Design the rotating housing of a drone's outrunner motor. It joins magnets, shaft and propeller hub, and has to pull cooling air through the windings. Heights are from the pod's flat top, on the rotor's axis.

- Magnet ring: 67.6 mm outside, from 4 to 20, 58 g.
- Fixed windings: out to 30 mm radius, from 2.5 to 21.5.
- Shaft: a 32 mm flange with its top at 22, and a 12.03 mm pilot up to 28.5.
- Propeller hub: sits on top with a 12.1 mm bore and needs at least 2 mm of that pilot. Four M3 screws at x ±6, y ±11 pass through it into the flange.

The pod below is 72 mm across; don't overhang it. Speed reaches 6,200 rpm, torque 3.5 N m and lift 118 N. Spray and dust are about. 480 a year.

Magnets, pilot and hub must run true to one axis. So I turn the bell from 6061-T6 bar, with magnet seat and pilot bore cut in one chucking.

It is 70 mm across, inside the pod's 72. The magnet seat is 67.66 mm, which leaves room for glue and a 1.17 mm skirt. At 6,200 rpm the magnets load the skirt with about 127 N of hoop pull, or 6 MPa.

The lid is 4 mm thick, from 22 to 26, so it clears the windings by 0.5 mm and leaves 2.5 mm of pilot for the hub.

The lid is also the fan. The skirt stops 2.5 mm above the pod, an inlet of about 530 mm². Twelve radial channels, 6 mm wide and 2 mm deep, are milled into the lid's underside. They fling the air out through twelve windows in a shallow groove. Tumbling breaks the windows' edges.

CAD program (build123d, mm):

```python
"""Bell. The pod's flat top is at z = 15."""

from build123d import *

EDGE_BREAK = 0.3            # on cut edges that a hand or a seal meets
CLEAR = {2: 2.4, 3: 3.4, 4: 4.5, 5: 5.5}
MAGNET_D = 67.6
MAGNET_H = 16
MAGNET_Z = 19
BELL_D, BELL_FROM, BELL_CEILING, BELL_TOP, BELL_GROOVE = 70, 17.5, 37, 41, (35.85, 3.15, 0.6)
FAN_WAYS, FAN_CHANNEL, FAN_WINDOW = 12, (20, 28.7, 6), (38, 16, 3)   # channel: radii to the centres of its two round ends, width; window: radius to its centre, diameter, height
FAN_ROOF = BELL_GROOVE[0] + BELL_GROOVE[1]
PILOT_D = 12
HUB_SCREWS = [(x, y) for x in (-6, 6) for y in (-11, 11)]


class Drilled(BasePartObject):
    """A flat-bottomed hole, down from each current location."""

    def __init__(self, d, depth):
        super().__init__(Solid.make_cylinder(d / 2, depth, Plane.XY.offset(-depth)), mode=Mode.SUBTRACT)


def section(points):
    """Half the section of a round piece, from (radius, height) points."""
    return Face(Wire.make_polygon([(r, 0, z) for r, z in points]))


BELL_INSIDE = [(MAGNET_D / 2 + 0.33, BELL_FROM), (MAGNET_D / 2 + 0.03, BELL_FROM + 0.3), (MAGNET_D / 2 + 0.03, MAGNET_Z + MAGNET_H), (MAGNET_D / 2 - 1.8, MAGNET_Z + MAGNET_H), (MAGNET_D / 2 - 1.8, BELL_CEILING), (PILOT_D / 2, BELL_CEILING)]
BELL_RIM = [(BELL_D / 2 - EDGE_BREAK, BELL_FROM), (BELL_D / 2, BELL_FROM + EDGE_BREAK)]

z, width, depth = BELL_GROOVE
r = BELL_D / 2
with BuildPart() as bell:
    revolve(section([*BELL_INSIDE, (PILOT_D / 2, BELL_TOP), (r - 0.8, BELL_TOP), (r, BELL_TOP - 0.8), (r, z + width), (r - depth, z + width), (r - depth, z), (r, z), *BELL_RIM[::-1]]), Axis.Z)
    with Locations((0, 0, BELL_TOP)), Locations(*HUB_SCREWS):
        Drilled(CLEAR[3], BELL_TOP - BELL_CEILING)
    with BuildSketch(Plane.XY.offset(FAN_ROOF)):
        with PolarLocations((FAN_CHANNEL[0] + FAN_CHANNEL[1]) / 2, FAN_WAYS):
            SlotCenterToCenter(FAN_CHANNEL[1] - FAN_CHANNEL[0], FAN_CHANNEL[2])
    extrude(amount=BELL_CEILING - FAN_ROOF, mode=Mode.SUBTRACT)
    with Locations((0, 0, FAN_ROOF)), PolarLocations(FAN_WINDOW[0], FAN_WAYS):
        Drilled(*FAN_WINDOW[1:])

result = bell.part
```
